We want about 13 m³/h of pool water moved along a round duct, at least 64.8 mm inside round the propeller, by a motor that gives 0.08 N m at 3,000 rpm and 0.25 N m at the start. Seen from downstream, the shaft turns clockwise.

The shaft steps from 4 to 3 mm at a shoulder, our zero. The thin end is 20 mm long, has a flat 1.1 mm from its axis, and is threaded M3 over its last 7 mm. A washer 0.5 mm thick and 7 mm across goes on each side of the propeller, and a lock nut 4 mm high closes the stack. A fixed guard begins at 20.5 mm.

Hair and grit get through now and then. The water is chlorinated. Yearly need: 100,000.

At 50 turns a second, a pitch of 42 mm moves water at 2.1 m/s if nothing slips. Through the ring between hub and tips that is 6 l/s; 3.6 are asked, so 40% may be lost.

The propeller is 62 mm across, with about 1.4 mm between tip and duct. Three blades span 84° each. They don't overlap, so a two-part mould opens without slides, and glass-filled PP keeps blades 2.2 mm thick along the axis stiff.

The hub is 14 mm long: with both washers the nut finds thread, and it ends clear of the guard. Its bore has a flat along its whole length. At 0.25 N m, 250 / 0.68 / (14 x 1.02) gives 26 MPa on it on average if all of it bears, before the clamped washers take their share. So that it does, the bore has no draft: over all 14 mm the flat lies 1.1 mm from the axis, and the round 1.5 mm. If the flat leaned by half a degree, it would stand 0.12 mm off the shaft's at the downstream end, and with only 5 mm bearing, they would get 72 MPa, near the strength of this plastic. The round backs the shaft against the flat's push; if it widened, the hub could tip by the same half degree, and the flat would again bear at one end only. A polished core pin lets go of so short a bore without draft.

A ring-shaped hollow, open upstream, keeps the hub's walls thin enough to mould without sinks.

The part in build123d (millimetres):

```python
"""Propeller. About z, which points downstream; it turns clockwise as seen from there. Its bore has a flat. z = 0 is the hub's upstream face, a washer's 0.5 mm downstream of the shaft's shoulder."""

import math
from build123d import *

FINE_DRAFT = 0.6
PROP_L = 14
PROP_R = 31
PROP_PITCH = 42
BLADES = 3
BLADE_ARC = 84
NOSE_R = 1.5
SHAFT_FLAT = 1.1


def tan(degrees):
    return math.tan(math.radians(degrees))


def polar(r, degrees):
    return r * math.cos(math.radians(degrees)), r * math.sin(math.radians(degrees))


def post(x, y, root, tip, r, draft=FINE_DRAFT):
    """A round boss or core pin along z, of radius r at its tip; it thickens toward its root."""
    height, plane = abs(tip - root), Plane((x, y, root), (1, 0, 0), (0, 0, tip - root))
    return Solid.make_cone(r + height * tan(draft), r, height, plane) if draft else Solid.make_cylinder(r, height, plane)


def helicoid(start, arc, rise, inner, outer, z):
    """A screw surface about z between two radii."""
    turns = [k / 8 for k in range(9)]
    return Face.make_surface_from_curves(*[Edge.make_spline([(*polar(r, start + arc * t), z + rise * t) for t in turns], parameters=turns) for r in (inner, outer)])


BLADE_RISE, BLADE_T, BLADE_Z, PROP_HUB = PROP_PITCH * BLADE_ARC / 360, 2.2, 0.8, 6.5


def blade_wave(inner, outer):
    """Surfaces that wind up through the middle of each blade and fall back to the next."""
    step, arc, low = 360 / BLADES, BLADE_ARC + 2, BLADE_Z + BLADE_T / 2 - PROP_PITCH / 360
    rise = PROP_PITCH * arc / 360
    return [face for k in range(BLADES) for face in (helicoid(step * k - 1, arc, rise, inner, outer, low), helicoid(step * k - 1 + arc, step - arc, -rise, inner, outer, low + rise))]


with BuildPart() as part:
    add(post(0, 0, 0, PROP_L, PROP_HUB))
    # the hub's draft turns round along the blades' middle
    for face in blade_wave(PROP_HUB - 1, PROP_HUB + 1):
        add(Solid.extrude(face, (0, 0, -PROP_L)) - post(0, 0, PROP_L, -PROP_L, PROP_HUB - 0.4), mode=Mode.SUBTRACT)
    for k in range(BLADES):
        add(Solid.extrude(helicoid(360 / BLADES * k, BLADE_ARC, BLADE_RISE, PROP_HUB - 1, PROP_R, BLADE_Z), (0, 0, BLADE_T)))
    # the bore has no draft, so that its flat bears on the shaft's over the hub's whole length
    with BuildSketch():
        Circle(NOSE_R)
        with Locations((SHAFT_FLAT + 1, 0)):
            Rectangle(2, 4, mode=Mode.SUBTRACT)
    extrude(amount=PROP_L, mode=Mode.SUBTRACT)
    add(post(0, 0, -1, PROP_L - 2.5, PROP_HUB - 1.9) - post(0, 0, PROP_L, -2, 3.2), mode=Mode.SUBTRACT)

result = part.part
```
